- Keeps one propeller of a toy quadcopter off walls and furniture.
- Datum: rotor axis at the flat top of the rotor housing; +x points away from the craft's middle, which lies at x = -111.5. Four rotors stand at 90° round that middle.
- Housing top: 16.5 mm radius. A tower 14 mm across rises 7.3 mm on the axis; a motor cover 11.4 mm wide runs from x = -4.7 to -22.
- Holes in the top: two of 2.6 mm, 3.2 mm deep, at (-4.6, ±9.5), and a 1.35 mm pilot, 4.7 mm deep, at (10.4, 0), for a 1.7 x 5 mm pan-head tapping screw with a 3.2 mm head.
- Cooling slots in the top, to be left open: two, 1.2 mm wide, on a radius of 13.9 mm, from 22° to 48° on each side of +x; and two, 3.8 x 1.4 mm, centred on (-9.8, ±8.4) and turned ±40° from +x.
- The blades sweep 69.6 mm radius, from 15 to 26 mm above the datum.
- Load: the 123 g craft drifts into a wall at 0.25 m/s on one guard, 3.8 mJ, without blade contact.
- Room: 103 mm from the rotor axis, 45 mm above the datum.
- Owners replace it at home. 400,000 a year.

A guard that takes 3.8 mJ again and again should bend and spring back, so I mould it in polypropylene. Against a wall only the outward side needs cover, because the other rotors' guards shield the rest; a table leg can still pass between two guards. The rim is therefore open, in five straight facets that reach 69° to each side, with rounded knobs on its ends.

Its inner edge stays 75.3 mm from the axis, 5.7 mm clear of the blades. To absorb 3.8 mJ in that distance it may give at most 4.2 mm per newton. I estimate 1.8 to 3.3, still to be tested. A flat strut 0.9 mm thick would be far too soft, so a keel 3.95 mm deep runs under each strut, forks with it and fades out under the four bars that climb to the rim.

A C-shaped ring, 2.3 mm thick, fits round the tower and ends on either side of the motor cover. Two 2.4 mm pegs locate it, and one screw holds it down. At its full 14 mm radius, the ring would cover 0.7 mm of the width of both 1.2 mm cooling slots beside the screw, so its outer edge is cut back there to 13.2 mm radius, 0.1 mm clear of them. That leaves the ring 5.9 mm wide; the cut's round ends follow the slots' and take 0.2 mm off the struts' edges. The ring's ends clear the other two slots by 0.2 mm.

CAD program (CadQuery, mm):

```python
"""Guard. The origin lies on the rotor axis, 4.7 mm below the flat top of the rotor housing (the pod)."""

import math
import cadquery as cq

SHUT_OFF = 3  # lean of the faces beside which the halves of a mould shut on each other
SHORT = (1.7, 5, 3.2, 1.4)
HEAD_D = SHORT[2]
CLEAR_D = 2.0
PLAY, LEAD_IN = 0.2, 0.3  # of pegs and other moulded slip fits
POD_TOP = 4.7
POD_SLOT = (13.9, 1.2, 22, 48)  # cooling slots beside the ring: radius, width, from and to what angle
RING_R, RING_T = (7.3, 14), 2.3
RING_POCKET = (4, 1.3, 74, 96)  # width, depth, from and to what angle
GUARD_PEG, GUARD_PEG_D, GUARD_PEG_L = (-4.6, 9.5), 2.6, 3.2
GUARD_SCREW_X, GUARD_SEAT = 10.4, 1.2
STRUT_T, STRUT_BEND_X, STRUT_RISE = 0.9, 22, 0.23
STRUT = [(-4.8, 12), (20.5, 24.3), (41.2, 37.6), (44.4, 37.6), (44.4, 36), (29.6, 26.1), (28.6, 24.3), (30.4, 23.4), (48.6, 28.6), (50.2, 28), (49.2, 25.2), (20.5, 15.4), (8, 10.3)]
OUTER_BAR = [(42.6, 36.6, None), (42.4, 46, 12), (42, 55.4, 14.6), (41.7, 61.4, 20), (41.5, 64, 27.5), (41.4, 65.6, None)]  # x, y, z; the ends lie in strut and rim
INNER_BAR = [(48.4, 26.8, None), (61, 23.1, 16.6), (72.4, 19.5, 22.4), (77.2, 17.9, 30), (79.8, 17.1, None)]
BAR_W, BAR_T = 2.9, 1.3
KEEL_ROOT, KEEL_FORK = (5, 12.9), (19, 19.3)
KEEL_W, KEEL_TAPER = (3.2, 2.5), 5  # width under the strut and under its branches; degrees a side
STRUT_KEEL_H, BAR_KEEL_H = (4.4, 3.4), (3.4, 3.2, 3, 2.8, 2.5, 2.2, 1.8, 1.3, 0.3)  # depths from the middle of strut or bar
ROOT_R = 16.9  # the struts are solid where they lie on the pod
RIM = [(28, 74.6), (50, 61.3), (80.4, 21.8)]
RIM_W, RIM_H, RIM_Z, RIM_RISE, KNOB_D = 3.4, 1.5, 30.5, 0.097, 5.8


def post(x, y, z0, z1, d, draft=0):
    """A boss or core pin, d across at z0, that narrows toward z1."""
    h = abs(z1 - z0)
    base, way = cq.Vector(x, y, z0), cq.Vector(0, 0, math.copysign(1, z1 - z0))
    if not draft:
        return cq.Solid.makeCylinder(d / 2, h, base, way)
    return cq.Solid.makeCone(d / 2, d / 2 - h * math.tan(math.radians(draft)), h, base, way)


def peg(x, y, z0, z1, d, lead=LEAD_IN, draft=0):
    """A peg, chamfered at z1, where it is d across."""
    neck = z1 - math.copysign(lead, z1 - z0)
    return post(x, y, neck, z0, d, -draft).fuse(post(x, y, neck, z1, d, 45))


def arc_slot(radius, width, start, stop, height):
    """A round-ended slot along an arc about the rotor axis, from the pod's top up."""

    def polar(r, angle):
        return r * math.cos(math.radians(angle)), r * math.sin(math.radians(angle))

    def tip(angle, way):
        (x, y), (dx, dy) = polar(radius, angle), polar(width / 2, angle + way)
        return x + dx, y + dy

    inner, outer, middle = radius - width / 2, radius + width / 2, (start + stop) / 2
    return (
        cq.Workplane("XY", origin=(0, 0, POD_TOP))
        .moveTo(*polar(outer, start))
        .threePointArc(polar(outer, middle), polar(outer, stop))
        .threePointArc(tip(stop, 90), polar(inner, stop))
        .threePointArc(polar(inner, middle), polar(inner, start))
        .threePointArc(tip(start, -90), polar(outer, start))
        .close()
        .extrude(height)
    )


def guard_pegs():
    return [(GUARD_PEG[0], s * GUARD_PEG[1]) for s in (1, -1)]


def strut_z(x):
    return POD_TOP + RING_T - STRUT_T / 2 + STRUT_RISE * max(x - STRUT_BEND_X, 0)


def rim_z(x):
    return RIM_Z + RIM_RISE * (x - RIM[0][0])


def strut_slab(below, above):
    xs = (-20, STRUT_BEND_X, 56)
    points = [(x, strut_z(x) + below) for x in xs] + [(x, strut_z(x) + above) for x in xs[::-1]]
    return cq.Workplane("XZ", origin=(0, 42, 0)).polyline(points).close().extrude(84)


def rim_slab(below, above):
    xs = (15, 95)
    points = [(x, rim_z(x) + below) for x in xs] + [(x, rim_z(x) + above) for x in xs[::-1]]
    return cq.Workplane("XZ", origin=(0, 90, 0)).polyline(points).close().extrude(180)


def bar_path(rows, s):
    """Centre line of a guard's bar, in an upright plane from its knee to the rim, and that plane's normal."""
    a, b = cq.Vector(rows[0][0], s * rows[0][1], 0), cq.Vector(rows[-1][0], s * rows[-1][1], 0)
    way = (b - a).normalized()
    heights = [strut_z(a.x), *(r[2] for r in rows[1:-1]), rim_z(b.x)]
    points = [a + way * (cq.Vector(r[0], s * r[1], 0) - a).dot(way) + cq.Vector(0, 0, z) for r, z in zip(rows, heights)]
    tangents = [(points[1] - points[0]).normalized(), (way + cq.Vector(0, 0, 1)).normalized()]
    return cq.Edge.makeSpline(points, tangents), cq.Vector(-way.y, way.x, 0)


def rim_layer(width, below, above):
    """A band along the rim, between two heights from the rim's middle."""
    line = cq.Wire.makePolygon([cq.Vector(x, y, -10) for x, y in RIM + [(x, -y) for x, y in RIM[::-1]]])
    return cq.Workplane("XY").add(line.offset2D(width / 2, "arc")).toPending().extrude(60).intersect(rim_slab(below, above))


def under_rim(depth=32):
    """A ridge that bears the rim at its middle, a tenth wider on each side, with flanks that lean out."""
    outlines = []
    for down in (0, depth):
        layer = rim_layer(RIM_W + 0.2 + 2 * down * math.tan(math.radians(SHUT_OFF)), -down - 1, -down)
        outlines.append(layer.faces().filter(lambda face: face.normalAt().z > 0.9).val().outerWire())
    return cq.Solid.makeLoft(outlines, True)


def keel_section(centre, across, down, width, depth):
    def half(v):
        return width / 2 - v * math.tan(math.radians(KEEL_TAPER))

    corners = ((-1, -0.1), (1, -0.1), (1, depth), (-1, depth))
    return cq.Wire.makePolygon([centre + across * (s * half(v)) + down * v for s, v in corners], close=True)


def bar_keel(path, across):
    steps = [k / (len(BAR_KEEL_H) - 1) for k in range(len(BAR_KEEL_H))]
    downs = [across.cross(path.tangentAt(t)) if t else cq.Vector(0, 0, -1) for t in steps]
    return cq.Solid.makeLoft([keel_section(path.positionAt(t), across, down, KEEL_W[1], depth) for t, down, depth in zip(steps, downs, BAR_KEEL_H)])


def strut_keel(start, end, s, width, depths):
    """A straight keel with a round end."""
    a, b = (cq.Vector(x, s * y, strut_z(x)) for x, y in (start, end))
    across = cq.Vector(a.y - b.y, b.x - a.x, 0).normalized()
    keel = cq.Solid.makeLoft([keel_section(p, across, cq.Vector(0, 0, -1), width, depth) for p, depth in zip((a, b), depths)], True)
    end_post = post(b.x, b.y, b.z, b.z - depths[1] - 0.1, width + 0.1, KEEL_TAPER)
    return cq.Workplane(obj=keel).intersect(strut_slab(-10, 0.1)).add(end_post)


def bar_web(path, across, z, width):
    """An upright wall from a bar's centre line to the height z."""
    a, b = path.startPoint(), path.endPoint()
    rest = cq.Wire.makePolygon([b, cq.Vector(b.x, b.y, z), cq.Vector(a.x, a.y, z), a])
    side = cq.Wire.assembleEdges([path, *rest.Edges()])
    web = cq.Solid.extrudeLinear(side.moved(cq.Location(across * (-width / 2))), [], across * width)
    return cq.Workplane(obj=web)


rim = rim_layer(RIM_W, -RIM_H / 2, RIM_H / 2).edges("not |Z").fillet(0.55)
ridge = under_rim()

struts = (
    cq.Workplane("XY")
    .polyline(STRUT).close()
    .polyline([(x, -y) for x, y in STRUT]).close()
    .extrude(20)
    .intersect(strut_slab(-STRUT_T / 2, STRUT_T / 2).union(post(0, 0, POD_TOP, strut_z(0), 2 * ROOT_R + 1, -20)))
)
for s in (1, -1):
    struts = struts.union(strut_keel(KEEL_ROOT, KEEL_FORK, s, KEEL_W[0], (STRUT_KEEL_H[0],) * 2))
    for rows in (OUTER_BAR, INNER_BAR):
        struts = struts.union(strut_keel(KEEL_FORK, rows[0][:2], s, KEEL_W[1], STRUT_KEEL_H))
struts = struts.cut(post(0, 0, POD_TOP, -1, 2 * ROOT_R, -2))

# A C-ring round the pod's tower
end = math.degrees(math.atan2(GUARD_PEG[1], GUARD_PEG[0]))
guard = arc_slot(sum(RING_R) / 2, RING_R[1] - RING_R[0], -end, end, RING_T)
width, depth, start, stop = RING_POCKET
for angles in ((start, stop), (-stop, -start)):  # cored from below, between struts and pegs
    guard = guard.cut(arc_slot(sum(RING_R) / 2, width, *angles, depth))
for x, y in guard_pegs():
    guard = guard.union(cq.Workplane(obj=peg(x, y, POD_TOP, POD_TOP - GUARD_PEG_L, GUARD_PEG_D - PLAY, draft=0.5 if LEAD_IN == 0.5 else 0, lead=0.5))) 
guard = guard.union(struts)
radius, width, start, stop = POD_SLOT
for angles in ((start, stop), (-stop, -start)):  # ring and struts are cut back from the pod's cooling slots
    guard = guard.cut(arc_slot(radius, width + PLAY, *angles, RING_T))

for s in (1, -1):
    for rows in (OUTER_BAR, INNER_BAR):
        path, across = bar_path(rows, s)
        bar = (
            cq.Workplane(cq.Plane(path.startPoint(), across, path.tangentAt(0)))
            .placeSketch(cq.Sketch().rect(BAR_W, BAR_T).vertices().fillet(0.5))
            .sweep(path)
        )
        guard = guard.union(bar)
        web = bar_web(path, across, 50, BAR_W - 0.1).intersect(ridge)  # the web fills the wedge under the rim
        guard = guard.union(web.add(bar_keel(path, across)))

guard = guard.union(rim)
knobs = (
    cq.Workplane("XY", origin=(0, 0, RIM_Z))
    .pushPoints([(RIM[0][0], s * RIM[0][1]) for s in (1, -1)])
    .cylinder(RIM_H + 1.6, KNOB_D / 2)
    .edges("%CIRCLE")
    .fillet(1.4)
)
guard = guard.union(knobs)
guard = guard.cut(post(GUARD_SCREW_X, 0, 0, 9, CLEAR_D)).cut(post(GUARD_SCREW_X, 0, POD_TOP + GUARD_SEAT, 9, HEAD_D + 0.3))

result = guard
```
